A short air cylinder in a robot tool changer drives a hollow steel cam forwards to lock and back to release. Design its piston. Heights (mm) are from the cylinder's rear cover.

- Bore Ø60, straight from 3.1 to 17.9, sealed by a 56 × 2 O-ring; air at 6 bar on either face, entering at the bore's wider ends.
- Stroke 12.5, ending against a collar at height 22, whose bore is Ø45.1 at that face.
- With the piston back, the cam's skirt starts at 10. Its Ø36 bore ends at a web at 29.5, and the piston must centre and seal there with a 32 × 2 O-ring.
- An M6 × 20 screw on the axis passes through the 7 mm web.
- A Ø57 × 49 × 2 ring magnet must lie at 7 to 9.
- The cam takes all side load.
- Quantity: 1,500 a year.

At 6 bar the piston pushes forwards with 0.6 × 2,827 = 1,700 N. Backwards it has only the ring round the cam's Ø44.5 skirt, which is sealed in the collar: 0.6 × (2,827 − 1,555) = 760 N. Nothing rubs on it but seals, so it can be light: 7075-T6, with rod, spigot, rim and grooves turned in one chucking to keep them on one axis.

The rim is Ø59.7, so only its O-ring touches the bore. A Ø16 rod carries the thrust to the cam's web and takes 13 mm of the screw's thread. A Ø35.97 spigot centres the cam with 0.03 play. Both grooves leave 1.7 for the 2 mm cords, a 15% squeeze.

The magnet is glued round a Ø48.9 hub. The hub stands 0.5 above it, so the hub meets the collar and the magnet is never struck. At the back a Ø24 boss, 0.5 high, meets the cover, so air reaches the rest of the face at once. Two Ø4 holes in the back hold the piston while the screw is tightened.

CAD program (FreeCAD, mm):

```python
"""Piston. The cam seats on its rod and centres on its spigot. It stops on its raised hubs, so that air always reaches both faces.

The piston is drawn back, with its front up. z = 0 lies 33 mm in front of the rear cover, so z is the height from the cover less 33.
"""

import math

import FreeCAD as App
import Part
from FreeCAD import Vector

M6 = 6
CORE = {M6: 5}
POINT = 118
EDGE = 0.5
BREAK = 0.3
FLANGE_T = 11
BORE_D, STROKE, PISTON_PLAY = 60, 12.5, 0.3  # the piston touches the bore with its seal only
PISTON_T, PISTON_LAND, HUB_T, STOP_D, STOP_T = 6.5, 1.5, 2.5, 24, 0.5
ROD_D, ROD_THREAD, ROD_DRILL, SPIGOT_L, SPIGOT_LAND, SPIGOT_PLAY = 16, 16, 19, 7, 2, 0.03
SPANNER_R, SPANNER_ANGLES, SPANNER_D, SPANNER_L = 22, (0, 180), 4, 2.5  # hold the piston against the cam's screw
GROOVE_W = 2.5
GROOVE_L = 1.7
PISTON_FRONT = -FLANGE_T - STROKE
RIM_FRONT = PISTON_FRONT - HUB_T
RIM_BACK = RIM_FRONT - PISTON_T
COVER_Z = RIM_BACK - STOP_T
MAGNET_BORE_D = 49
GLUE_PLAY = 0.1
CAM_Z = 9.5
CAM_HEAD_L = 6
CAM_WEB = 7
CAM_BORE_D = 36
ROD_END = CAM_Z - CAM_HEAD_L - CAM_WEB


def polar(radius, angles, z=0):
    return [Vector(radius * math.cos(math.radians(a)), radius * math.sin(math.radians(a)), z) for a in angles]


def behind(radius, angles, z):
    """Places on a face that looks to the rear."""
    return [App.Placement(p, App.Rotation(Vector(1, 0, 0), 180)) for p in polar(radius, angles, z)]


def turned(profile):
    """A solid of revolution from (diameter, z) corners."""
    points = [Vector(d / 2, 0, z) for d, z in profile]
    section = Part.Face(Part.makePolygon(points + points[:1]))
    return section.revolve(Vector(0, 0, 0), Vector(0, 0, 1), 360)


def sleeve(outer_d, inner_d, bottom, top):
    return turned([(inner_d, bottom), (outer_d, bottom), (outer_d, top), (inner_d, top)])


def drilled(d, depth):
    """A blind hole with the drill's point."""
    return turned([(0, 0), (d, 0), (d, -depth), (0, -depth - d / 2 / math.tan(math.radians(POINT / 2)))])


def tapped(d, thread, depth):
    return drilled(CORE[d], depth).fuse(Part.makeCylinder(d / 2, thread, Vector(0, 0, -thread))).removeSplitter()


PISTON_D, HUB_D, SPIGOT_D, SPIGOT_Z = BORE_D - PISTON_PLAY, MAGNET_BORE_D - GLUE_PLAY, CAM_BORE_D - SPIGOT_PLAY, PISTON_FRONT + SPIGOT_L
PISTON_GROOVE_Z, CAM_GROOVE_Z = RIM_FRONT - PISTON_LAND - GROOVE_W / 2, SPIGOT_Z - SPIGOT_LAND - GROOVE_W / 2
PISTON_GROOVES = [(BORE_D, PISTON_GROOVE_Z), (CAM_BORE_D, CAM_GROOVE_Z)]
PISTON_OUTSIDE = [(ROD_D - 2 * BREAK, ROD_END), (ROD_D, ROD_END - BREAK), (ROD_D, SPIGOT_Z), (SPIGOT_D - 2 * EDGE, SPIGOT_Z), (SPIGOT_D, SPIGOT_Z - EDGE),
                  (SPIGOT_D, PISTON_FRONT), (HUB_D, PISTON_FRONT), (HUB_D, RIM_FRONT), (PISTON_D, RIM_FRONT)]
PISTON_BACK = [(STOP_D, COVER_Z), (STOP_D, RIM_BACK), (PISTON_D - 2 * EDGE, RIM_BACK), (PISTON_D, RIM_BACK + EDGE)]

piston = turned([(0, ROD_END), *PISTON_OUTSIDE, *reversed(PISTON_BACK), (0, COVER_Z)])
for bore, z in PISTON_GROOVES:
    piston = piston.cut(sleeve(bore, bore - 2 * GROOVE_L, z - GROOVE_W / 2, z + GROOVE_W / 2))
piston = piston.cut(tapped(M6, ROD_THREAD, ROD_DRILL).translated(Vector(0, 0, ROD_END)))
for place in behind(SPANNER_R, SPANNER_ANGLES, RIM_BACK):
    piston = piston.cut(drilled(SPANNER_D, SPANNER_L).transformed(place.toMatrix()))

result = piston.removeSplitter()
Part.show(result)
```
